Where a chromed 40 mm plunger leaves a stacker's lifting ram, a removable piece must guide it, hold in oil at 180 bar, keep dirt out and stop the stroke. It fits a collar of 72 mm outside diameter, with an M56 × 2 thread in the first 26 mm below its top face and a plain 50 mm bore from 32 mm down; the plunger's guide must strike a face 60 mm below that top. At the end of the stroke the stop and the oil together push outwards with 35 kN; the plunger moves at 46 mm/s, seals must be replaceable on site, and 120 are needed a year.

The plunger slides directly in this piece, so the material should run well against chrome. Ductile iron does, and saves a separate bush. The bore is 40.1 mm and guides over 63 mm below the rod seal.

A spigot reaches 60 mm down to meet the plunger's guide. It fits the collar's bore with 0.05 mm of play and carries an O-ring. About 21 mm of thread is engaged; 35 kN on some 1,800 mm² of thread is about 20 MPa.

The 24 mm head holds an 8 mm groove for a 40 × 50 mm rod seal, and above it a 5 mm groove for a wiper. Two 6 mm holes in the top take a pin spanner. Spigot, thread and bore are turned in one chucking from continuously cast bar, so the plunger runs true to the ram.

The part in FreeCAD (millimetres):

```python
"""Ram gland. Screwed into the collar, M56 x 2; grooves for the O-ring, the rod seal and the wiper. z = 0 is the spigot's lower end, 60 below the collar's top face."""

import FreeCAD as App
import Part
from FreeCAD import Vector

SIDES = (-1, 1)
LEAD = 0.5  # lead-in chamfer
RUN = 0.05  # taken off the spigot's diameter, as play in the collar's bore


def both(*spots):
    """Each spot and its mirror image across the first coordinate."""
    return [(s * p[0], *p[1:]) for p in spots for s in SIDES]


STROKE = 1400
RAM_ID = 50
PLUNGER_D = 40
RAM_BASE = 70
RAM_SPIGOT = 10
COLLAR_D = 72
COLLAR_Z = 1530
COLLAR_H = 80
GLAND_THREAD = 56
GLAND_HEAD = 24
GUIDE_H = 70
GUIDE_Z = RAM_BASE + RAM_SPIGOT
GLAND_Z = GUIDE_Z + GUIDE_H + STROKE  # the guide meets the gland at full stroke
GLAND_H = COLLAR_Z + COLLAR_H + GLAND_HEAD - GLAND_Z

GLAND_O_RING, GLAND_SEAL, GLAND_WIPER, SPANNER_HOLES = 14, GLAND_H - 21, GLAND_H - 7, both((30, 0))
SEAL_GROOVE, WIPER_GROOVE, WIPER_LAND = 8, 5, 45.5  # ISO 5597 and ISO 6195 type A, for a 40 mm rod

bore, spigot, thread, r, seat = PLUNGER_D / 2 + 0.05, (RAM_ID - RUN) / 2, GLAND_THREAD / 2, COLLAR_D / 2, GLAND_H - GLAND_HEAD
corners = [
    (bore, 0), (spigot - LEAD, 0), (spigot, LEAD),
    # O-ring groove
    (spigot, GLAND_O_RING - 1.7), (spigot - 2, GLAND_O_RING - 1.7),
    (spigot - 2, GLAND_O_RING + 1.7), (spigot, GLAND_O_RING + 1.7),
    # thread and its undercut
    (spigot, seat - 25), (thread, seat - 25),
    (thread, seat - 4), (thread - 1.5, seat - 4), (thread - 1.5, seat),
    # head
    (r, seat), (r, GLAND_H - 2), (r - 2, GLAND_H),
    # wiper groove
    (WIPER_LAND / 2, GLAND_H), (WIPER_LAND / 2, GLAND_WIPER + WIPER_GROOVE),
    (24, GLAND_WIPER + WIPER_GROOVE), (24, GLAND_WIPER), (bore, GLAND_WIPER),
    # rod seal groove
    (bore, GLAND_SEAL + SEAL_GROOVE), (25, GLAND_SEAL + SEAL_GROOVE),
    (25, GLAND_SEAL), (bore, GLAND_SEAL),
]
points = [Vector(x, 0, z) for x, z in corners]
profile = Part.Face(Part.makePolygon(points + points[:1]))
gland = profile.revolve(Vector(0, 0, 0), Vector(0, 0, 1), 360)

for x, y in SPANNER_HOLES:
    gland = gland.cut(Part.makeCylinder(3, 6, Vector(x, y, GLAND_H - 6)))

result = gland
Part.show(result)
```
